- Left post of a stair-climbing hand truck. The telescopic handle slides inside it. Heights are from its lower end.
- The handle's shoe and top collar need a clear inside of 25 mm across by 45 mm front to rear. The collar sits on the top end, at 798.
- Steel plates lie on both sides, 30 mm apart, on 14 mm sleeves at 13 and 63, in the middle of the depth.
- Aluminium crossbars, 20 mm deep and 40 high, meet the inner side at 103 and 771.
- A 6 mm lock pin enters through the inner side at 771, mid-depth.
- A handle stop inside the rear wall takes M4 countersunk screws at 711 and 763.
- Worst load: 200 N front to rear at the grip, 1,651 up.
- Outdoor use. 1,000 a year.

The inside and the plate spacing point to a rectangular tube, 30 x 50 x 2.5 mm. 6061-T6 suits because the crossbars can be welded to it.

The grip load bends the post most at the upper sleeve: 200 N x 1,588 mm = 318 N m. With a section modulus of about 4,730 mm³ that gives 67 MPa, against roughly 110 MPa that this alloy keeps beside a weld. The sleeve holes lie at mid-depth, near the neutral axis, so they cost almost no strength.

The tube is sawn to 798 mm and drilled in a jig. Both sleeve holes are reamed to 14 through both walls, as the sleeves are pressed in and carry about 6.5 kN each. The lock pin gets a 6.3 mm hole in the inner wall only. The two rear holes are countersunk so that the stop's screws lie flush.

CAD program (OpenSCAD, mm):

```openscad
// Left upright. Its lower end, from which the brief gives heights, lies at z = 138; +x is its inner side and +y its rear.

$fn = 96;

CORNER = 3;  // rectangular aluminium tube
THICK_WALL = 2.5;  // this post's wall
CLEAR_4 = 4.5;  // clearance hole for M4
SUNK_HEAD = 2.24;  // ISO 10642: head over thread diameter
UP_W = 30;
UP_D = 50;
UP_Z0 = 138;
UP_Z1 = 936;
TOP_BAR_Z = 909;
FRAME_BOLTS = [151, 201];
SLEEVE_D = 14;
STOP_SCREWS = [849, 901];
DETENT_D = 6;
eps = 0.01;

module rounded_rectangle(width, height, radius) {
    offset(r = radius)
        square([width - 2 * radius, height - 2 * radius], center = true);
}

module box_tube(width, height, wall) {
    difference() {
        rounded_rectangle(width, height, CORNER);
        rounded_rectangle(width - 2 * wall, height - 2 * wall, CORNER - wall);
    }
}

// A hole from the origin, along +z.
module hole(d, depth) {
    translate([0, 0, -eps])
        cylinder(d = d, h = depth + eps);
}

// A hole with a 90 degree countersink, sink wide at the origin.
module sunk_hole(d, depth, sink) {
    r = d / 2;
    rotate_extrude()
        polygon([
            [0, -eps],
            [sink / 2 + eps, -eps],
            [r, sink / 2 - r],
            [r, depth],
            [0, depth]
        ]);
}

module upright_holes() {
    for (z = FRAME_BOLTS)
        translate([-UP_W / 2, 0, z])
            rotate([0, 90, 0])
                hole(SLEEVE_D, UP_W + 2);

    translate([UP_W / 2, 0, TOP_BAR_Z])
        rotate([0, -90, 0])
            hole(DETENT_D + 0.3, 6);

    for (z = STOP_SCREWS)
        translate([0, UP_D / 2, z])
            rotate([90, 0, 0])
                sunk_hole(CLEAR_4, 5, 4 * SUNK_HEAD);
}

difference() {
    translate([0, 0, UP_Z0])
        linear_extrude(height = UP_Z1 - UP_Z0)
            box_tube(UP_W, UP_D, THICK_WALL);
    upright_holes();
}
```
